Between the brush motor of a robot vacuum and its roller, one gear has to reduce the motor's 8,000 rpm by 3.5 to 1 and pass the power on, running on a 2 mm steel pin between a plate at z = 1.8 mm and a cover at z = 10.0 mm, in grease. Its driver is a nylon pinion of module 0.5, 12 teeth and +0.3 shift at z = 2.0 to 5.8, 13.5 mm away; it drives a nylon wheel of module 0.7 with 24 unshifted teeth at z = 5.8 to 9.4, 13.3 mm away, whose hub below the teeth has a radius of 2.2 mm. When the roller jams, the slower mesh carries 22 N; 30,000 pieces a year.

A ratio of 3.5 against 12 teeth gives 42 teeth of module 0.5, with a shift of -0.3 to suit the pinion at 13.5 mm. The 13.3 mm to the next wheel fixes the other ring at 14 unshifted teeth of module 0.7.

The tight place is the next wheel's hub. The large ring's tips reach 10.85 mm, which leaves 0.25 mm beside it, so a larger ring would not fit.

Acetal is chosen because both mates are nylon, and both rings are moulded as one. In a jam the small ring's tooth sees 22 / (3.6 × 0.7 × 0.28) = 31 MPa, about half of acetal's yield. The ring is 4.4 mm wide against the mate's 3.6 mm, so end play costs little of the contact.

The hub runs from z = 2.2 to 9.85. The larger play, 0.4 mm, is at the plate, since the gate's scar is on that end. The bore is 2.1 mm.

CAD program (CadQuery, mm):

```python
"""Middle gear."""

from math import acos, cos, degrees, pi, radians, sin, tan
import cadquery as cq

GATE_ROOM = 0.4  # end play at that end of a gear's hub which bears the gate's scar
SHIFT = 0.3  # on pinions of 12 teeth, and taken off their wheels
PIN_D = 2
GEARBOX_DEPTH = 10
GEARBOX_PLATE = 1.8
ROLLER_STAGE, ROLLER_TRAIN = (0.5, 12, 42), (0.7, 14, 24, 26)  # module, then teeth from driver to driven


def polar(r, angle):
    return (r * cos(radians(angle)), r * sin(radians(angle)))


def teeth(module, count, z, shift=0, gap_first=False):
    """Involute teeth of 20 degrees with backlash for mouldings; a tooth, or a gap, points along +x."""
    pitch_r, pressure = module * count / 2, radians(20)
    base_r, tip_r, root_r = pitch_r * cos(pressure), pitch_r + module * (1 + shift), pitch_r - module * (1.25 - shift)
    start_r = max(base_r, root_r)

    def half(r):
        roll = acos(min(1, base_r / r))
        return degrees((pi / 2 + 2 * shift * tan(pressure) - 0.1) / count + tan(pressure) - pressure - tan(roll) + roll)

    flank = (start_r, (start_r + tip_r) / 2, tip_r)
    profile = cq.Workplane("XY", origin=(0, 0, z))
    for k in range(count):
        a = (k + 0.5 * gap_first) * 360 / count
        rise, fall = ([polar(r, a + s * half(r)) for r in flank] for s in (-1, 1))
        foot = polar(root_r, a - half(start_r))
        profile = profile.lineTo(*foot) if k else profile.moveTo(*foot)
        profile = (
            profile.lineTo(*rise[0])
            .threePointArc(rise[1], rise[2])
            .lineTo(*fall[2])
            .threePointArc(fall[1], fall[0])
            .lineTo(*polar(root_r, a + half(start_r)))
        )
    return profile.close()


low, high = GEARBOX_PLATE + GATE_ROOM, GEARBOX_DEPTH - 0.15
wheel = teeth(ROLLER_STAGE[0], ROLLER_STAGE[2], 2.4, -SHIFT, True).extrude(2.8)
pinion = teeth(*ROLLER_TRAIN[:2], 5.2).extrude(4.4)
hub = cq.Workplane("XY", origin=(0, 0, low)).circle(4.4 / 2).extrude(high - low)
bore = cq.Workplane("XY").circle((PIN_D + 0.1) / 2).extrude(GEARBOX_DEPTH)

result = wheel.union(pinion).union(hub).cut(bore)
```
